The humanoid's upper body leans sideways and bows about two drives, and your part holds both. Datum: the sideways-lean axis, along y (to the back); x to the left, z up.

- Lean drive: seats at y = 38, facing back. Its 62 mm body reaches 33 mm forward from there.
- Bow drive: on an axis along x through y = −32. It seats at x = 44, facing left, and its body reaches 33 mm inward.
- Each drive has a 63 mm pilot and six M3 screws on a 73 mm circle, entering 5 mm.
- Opposite the bow drive, a 25 × 37 × 7 mm ball bearing on the same axis has its outer face at x = −80.

The torso's side plates have their inner faces at x = ±82. Both drives peak at 102 N m. The bearing then takes up to 0.9 kN across its axis. Indoors, 100 a year.

Seats at right angles have to stay true to each other, so I make this one piece: a rear plate with two arms. Bolted plates would add joints in the path of 102 N m.

All three walls are 9 mm thick. In the right arm that holds the 7 mm bearing and a 2 mm shoulder behind it. The arm is 48 mm high, with 5.5 mm of metal round the bearing. At its root 0.9 kN × 61 mm = 55 N m gives about 16 MPa. The rear plate beside that arm is worse off, as the same force twists it: 0.9 kN × 65.5 mm = 59 N m on a section of 48 × 9 mm gives about 52 MPa in shear. 7075-T6 yields at about 290 MPa in shear, so strength is ample.

The screws are the tight spot. Six M3 at about 3.8 kN hold 6 × 3.8 × 0.15 × 36.5 = 125 N m by friction, against 102. They must be tightened fully, with only 5 mm of thread, and I choose 7075-T6 for those threads.

It is milled from a block. Where the arms leave the rear plate the inside corners have a 9.5 mm radius, which a stout cutter leaves by itself. The right arm stands 2 mm clear of the torso's side plate.

CAD program (CadQuery, mm):

```python
"""Waist cross."""

import math
import cadquery as cq

PITCH_Y = -32
LEAD_IN = 0.4
BEARING_PRESS = 0.012
ROLL_OUT = 78
PITCH_OUT = 84
FRAME_X = 82
RING = 9  # thickness of a seat ring

# the 80 mm module
SEAT, PILOT, FIXED_CIRCLE, SCREW, COUNT = 40, 63, 73, 3, 6
THREAD_PITCH = 0.5
# the 6805 idler bearing
OUTSIDE, WIDTH = 37, 7


def fit(at, way, d, depth):
    """A bored seat with its lead-in."""
    at, way = cq.Vector(*at), cq.Vector(*way)
    bore = cq.Workplane(obj=cq.Solid.makeCylinder(d / 2, depth, at, way))
    return bore.union(cq.Workplane(obj=cq.Solid.makeCone(d / 2 + LEAD_IN, d / 2, LEAD_IN, at, way)))


def seat_taps(body, plane, at, way):
    """Tapped holes through a seat ring, way being the sign of the cut along the plane's normal."""
    depth = RING + 2
    core = SCREW - THREAD_PITCH
    holes = cq.Workplane(plane, origin=at).polarArray(FIXED_CIRCLE / 2, 0, 360, COUNT)
    body = body.cut(holes.circle(core / 2).extrude(way * (depth + 2 * THREAD_PITCH)))
    holes = cq.Workplane(plane, origin=at).polarArray(FIXED_CIRCLE / 2, 0, 360, COUNT)
    return body.cut(holes.circle(SCREW / 2).extrude(way * depth))


def make_waist_cross():
    """Carries the roll module behind, and the pitch module and its idler in two arms."""
    far = 2 - FRAME_X
    back, seat, beam = ROLL_OUT - SEAT, PITCH_OUT - SEAT, 24
    front = back - RING

    roll_plate = (
        cq.Workplane("XZ", origin=(0, back, 0)).circle(42).extrude(RING)
        .union(cq.Workplane("XZ", origin=((far + seat) / 2, back, 0)).rect(seat - far, 2 * beam).extrude(RING))
        .edges("|Y and (not (<X or >X))").fillet(7.5)
    )
    pitch_arm = (
        cq.Workplane("YZ", origin=(seat - RING, PITCH_Y, 0)).circle(43).extrude(RING)
        .union(cq.Workplane("YZ", origin=(seat - RING, (PITCH_Y + front) / 2, 0)).rect(front - PITCH_Y, 2 * beam).extrude(RING))
        .edges("|X and (not >Y)").fillet(7.5)
    )
    end, corner = PITCH_Y - 24, 23.99
    idler_arm = (
        cq.Workplane("YZ", origin=(far, 0, 0))
        .moveTo(front, -beam)
        .lineTo(end + corner, -beam)
        .tangentArcPoint((end, corner - beam), relative=False)
        .lineTo(end, beam - corner)
        .tangentArcPoint((end + corner, beam), relative=False)
        .lineTo(front, beam)
        .close()
        .extrude(RING)
    )
    cross = roll_plate.union(pitch_arm).union(idler_arm)

    for x, way in ((far + RING, 9.5), (seat - RING, -9.5)):  # the cutter's radius, inside each arm
        k = 1 - math.sqrt(0.5)
        cross = cross.union(
            cq.Workplane("XY")
            .moveTo(x, front)
            .lineTo(x + way, front)
            .threePointArc((x + way * k, front - 9.5 * k), (x, front - 9.5))
            .close()
            .extrude(beam, both=True)
        )

    # the roll module's seat
    cross = cross.cut(fit((0, back, 0), (0, -1, 0), PILOT, RING + 10))
    cross = seat_taps(cross, "XZ", (0, back, 0), 1)

    # the pitch module's seat
    cross = cross.cut(fit((seat, PITCH_Y, 0), (-1, 0, 0), PILOT, RING + 0.5))
    cross = seat_taps(cross, "YZ", (seat, PITCH_Y, 0), -1)

    # the idler's bearing
    cross = cross.cut(fit((far, PITCH_Y, 0), (1, 0, 0), OUTSIDE - BEARING_PRESS, WIDTH))
    return cross.cut(cq.Workplane("YZ", origin=(far, PITCH_Y, 0)).circle((OUTSIDE - 3) / 2).extrude(RING + 0.5))


result = make_waist_cross()
```
